We need 800 covers a year to close the underside of a robot's cast base, where a loop of cable lies on the cover and slides a little as the robot turns. Measured from the robot's vertical axis, the opening is 194 mm square with a bay at the back, 118 mm wide and reaching 137 mm from the axis; in each corner a pad fills what lies beyond 68 mm both ways, its inner corner rounded at 30 mm about the point (98, 98). Four seats, 12 mm wide and 5 mm above the floor, run out along the diagonals to M4 threads at a radius of 115 mm, and nothing may touch the floor.

The load is only a few newtons of cable, so the part can be a flat sheet. I cut it by laser from 2 mm mild steel: the outline follows an irregular opening, and a laser needs no tool for that. Tumbling takes off the burrs that would rub the cable, and zinc keeps off rust.

Apart from its ears, the outline stays 2 mm inside the cast opening, which absorbs the casting's scatter. That makes it 190 mm wide, with a 114 mm tongue into the rear bay. Four ears, 11 mm wide, lie in the 12 mm seats and carry 4.5 mm holes for the M4 screws.

With the sheet against the seats, its underside is 3 mm above the floor. A button head of 2.2 mm then still clears the floor by 0.8 mm, so the sheet needs neither countersinks nor bends.

The model, in CadQuery:

```python
"""Bottom cover. The robot's vertical axis is z, and its back +y; z = 0 is the sheet's underside, 3 mm above the floor."""

import cadquery as cq

CLEAR = {2.5: 2.7, 3: 3.4, 4: 4.5, 5: 5.5, 6: 6.6, 8: 9, 10: 11, 12: 14}
FOOT = (224, 14.5, 14)  # width, thickness, corner radius
ANCHOR = 98  # M12 on a square of 196
BASE_WALL = 13
SCOOP = 17
BASE_ROOM = FOOT[0] - 2 * BASE_WALL - 4  # width of the opening in the foot
FLOOR_SHEET = (2, 5, 2)  # it keeps the cable loop in: thickness, height of its seats, gap all round
FLOOR_BOLTS = (4, 230, 4, 45)
FLOOR_EARS = (6, 20, 8)  # half-width and length of their seats, depth of their threads
BOX = (144, 150, 104)  # connector box: width, back face, height


def notches(radius, first, count, half_width, thickness, length=30):
    """Round-ended slots that run outward from the given radius."""
    return (
        cq.Workplane("XY")
        .polarArray(radius + length / 2, first, 360, count)
        .slot2D(length + 2 * half_width, 2 * half_width)
        .extrude(thickness)
    )


def corner_scoops(radius, thickness):
    spacing = 2 * (ANCHOR - radius + 40)
    return (
        cq.Workplane("XY")
        .rarray(spacing, spacing, 2, 2)
        .rect(80, 80)
        .extrude(thickness)
        .edges("|Z")
        .fillet(radius)
    )


def floor_ears(thickness, play=0):
    half_width, length, _ = FLOOR_EARS
    _, circle, count, first = FLOOR_BOLTS
    return notches(circle / 2 - length, first, count, half_width - play, thickness, length)


thickness, _, gap = FLOOR_SHEET
bolt, bolt_circle, bolt_count, first_angle = FLOOR_BOLTS

back_length = BOX[1] - BASE_WALL - gap
back = (
    cq.Workplane("XY")
    .center(0, back_length / 2)
    .rect(BOX[0] - 2 * (BASE_WALL + gap), back_length)
    .extrude(thickness)
    .edges("|Z")
    .fillet(3)
)

cover = (
    cq.Workplane("XY")
    .rect(BASE_ROOM - 2 * gap, BASE_ROOM - 2 * gap)
    .extrude(thickness)
    .union(back)
    .cut(corner_scoops(SCOOP + BASE_WALL + gap, thickness))
    .union(floor_ears(thickness, 0.5))
    .polarArray(bolt_circle / 2, first_angle, 360, bolt_count)
    .circle(CLEAR[bolt] / 2)
    .cutThruAll()
)

result = cover
```
